- Closed air volume behind the loudspeaker of a toy robot; it also carries the loudspeaker, 44 g, through a 0.8 m fall.
- Datum: egg's axis, z up from the table, y to the back, mm.
- Loudspeaker: faces back, centre x 0, z 69, mounting face at y 30.7. Frame 40 across, cut-out 37, holes 3.2 on a 33 square, 18 deep behind the face.
- Seal: foam ring 42/36, 1 thick, to be squeezed to 0.7.
- Rubber duct behind: flat end at y 32.7, two tabs 1.5 thick with holes of 1.9 at x ±23.2, z 61. The cup must locate it.
- Chassis: two bosses with tops at (±25, 20, 60), 2.1 pilots. A chassis wall in front reaches y 2.1; above z 65 it is only a pillar within x ±12, and leads can pass beside that.
- Two leads of 1.0 must get out.
- 100,000 a year.

Depth is the scarce dimension. The cup starts at y 3, just behind the chassis wall, and ends at y 30. With 1.8 mm walls and a bore of about 37 mm, it encloses some 27 cm³ before the driver goes in, and leaves about 8 mm behind the magnet.

A square rim, 43 mm wide and 2 mm thick, carries four screw bosses outside the bore. Each boss stands 0.7 mm above the rim. The loudspeaker's frame lands on them, so the foam is squeezed to 0.7 mm however hard the screws are driven.

Two ears, 2 mm thick, rest on the chassis bosses. Two pegs with tapered ends take the duct's tabs. They sit 8 mm below the loudspeaker's axis, so the duct fits only one way up.

The leads pass a 3 mm hole in the floor, which glue then closes. I mould the cup in ABS, parted at the rim, with the bore drafted toward its mouth; two side pins form the screw holes in the ears.

CAD program (CadQuery, mm):

```python
"""Speaker cup. The loudspeaker's closed rear volume."""

from math import radians, tan
import cadquery as cq

DRAFT = 0.7
GRILLE_Z = 69
CUP_Y0, CUP_Y1, CUP_WALL, CUP_RIM_D = 3, 30, 1.8, 43
GASKET_GAP = 0.7
CUP_SCREWS, EAR_Z, WIRE_HOLE_X = [(-25, 20), (25, 20)], 60, 15
DUCT_PEGS, DUCT_PEG_D, DUCT_TAB = [(-23.2, 61), (23.2, 61)], 2, (4.8, 1.5)  # below the axis, so that the duct fits one way only
SPEAKER_Y = CUP_Y1 + GASKET_GAP
DUCT_Y = SPEAKER_Y + 2
FLOOR = 2
BIG_BOSS, BIG_PILOT, BIG_CLEAR = 5.2, 2.1, 2.9  # for 2.6 x 8 screws
BOSS = 4.4
SPEAKER_FRAME_CUT = 37  # cut-out
SPEAKER_FRAME_PITCH = 33  # between the screw holes, both ways


def boss(d, tip, root, x, z):
    """A drafted boss or core pin along y: d across at its tip, wider at its root."""
    way = 1 if root > tip else -1
    long = abs(root - tip)
    return cq.Solid.makeCone(d / 2, d / 2 + long * tan(radians(DRAFT)), long, cq.Vector(x, tip, z), cq.Vector(0, way, 0))


def pilot(d, mouth, floor, x, z):
    """The core pin of a screw's pilot hole: d across at its mouth."""
    return boss(d - 2 * abs(floor - mouth) * tan(radians(DRAFT)), floor, mouth + (1 if mouth > floor else -1), x, z)


def rib(long, wide, tip, root, x, z, x_dir=(1, 0, 0)):
    """A drafted rib along y: long by wide at its tip."""
    more = 2 * abs(root - tip) * tan(radians(DRAFT))
    return (
        cq.Workplane(cq.Plane(origin=(x, tip, z), xDir=x_dir, normal=(0, 1, 0)))
        .rect(long, wide)
        .workplane(offset=root - tip)
        .rect(long + more, wide + more)
        .loft(combine=True)
    )


bore = SPEAKER_FRAME_CUT - 0.4
rim = (
    cq.Workplane("XZ", origin=(0, CUP_Y1, GRILLE_Z))
    .rect(CUP_RIM_D, CUP_RIM_D)
    .extrude(FLOOR)
    .edges("|Y")
    .fillet(5)
)
cup = cq.Workplane(obj=boss(bore + 2 * CUP_WALL, CUP_Y0, CUP_Y1, 0, GRILLE_Z)).union(rim)

for i, j in [(1, 1), (1, -1), (-1, 1), (-1, -1)]:
    dx, dz = i * SPEAKER_FRAME_PITCH / 2, j * SPEAKER_FRAME_PITCH / 2
    x, z = dx, GRILLE_Z + dz
    cup = (
        cup.union(boss(BIG_BOSS, CUP_Y1 - 9, CUP_Y1, x, z))
        .union(rib(4, 4, CUP_Y1 - 9, CUP_Y1, dx * 0.88, GRILLE_Z + dz * 0.88, (dx, 0, dz)))
        .union(boss(BOSS, SPEAKER_Y, CUP_Y1, x, z))  # limits the gasket's squeeze
        .cut(pilot(BIG_PILOT, SPEAKER_Y, CUP_Y1 - 7.7, x, z))
    )

for x, y in CUP_SCREWS:
    screw_hole = cq.Workplane("XY", origin=(x, y, EAR_Z)).circle(BIG_CLEAR / 2).extrude(1.5 * FLOOR, both=True)
    cup = cup.union(rib(12, FLOOR, y - 3.5, CUP_Y1, x * 0.9, EAR_Z + FLOOR / 2 + 0.04)).cut(screw_hole)

for x, z in DUCT_PEGS:
    peg_end = DUCT_Y + DUCT_TAB[1] + 0.3
    cup = (
        cup.union(boss(DUCT_PEG_D + 1.2, CUP_Y1 - FLOOR, CUP_Y1, x, z))
        .union(boss(DUCT_PEG_D + 1.1, DUCT_Y, CUP_Y1, x, z))
        .union(boss(DUCT_PEG_D, peg_end, DUCT_Y, x, z))
        .union(cq.Solid.makeCone(DUCT_PEG_D / 2, DUCT_PEG_D / 2 - 0.4, 0.7, cq.Vector(x, peg_end, z), cq.Vector(0, 1, 0)))
    )

cup = cup.cut(boss(bore, CUP_Y0 + CUP_WALL, CUP_Y1 + 1, 0, GRILLE_Z))
wire_hole = cq.Solid.makeCylinder(1.5, 2 * CUP_WALL, cq.Vector(WIRE_HOLE_X, CUP_Y0 - 1, GRILLE_Z), cq.Vector(0, 1, 0))
cup = cup.cut(wire_hole)  # glue shuts it round the wires and is not drawn

result = cup
```
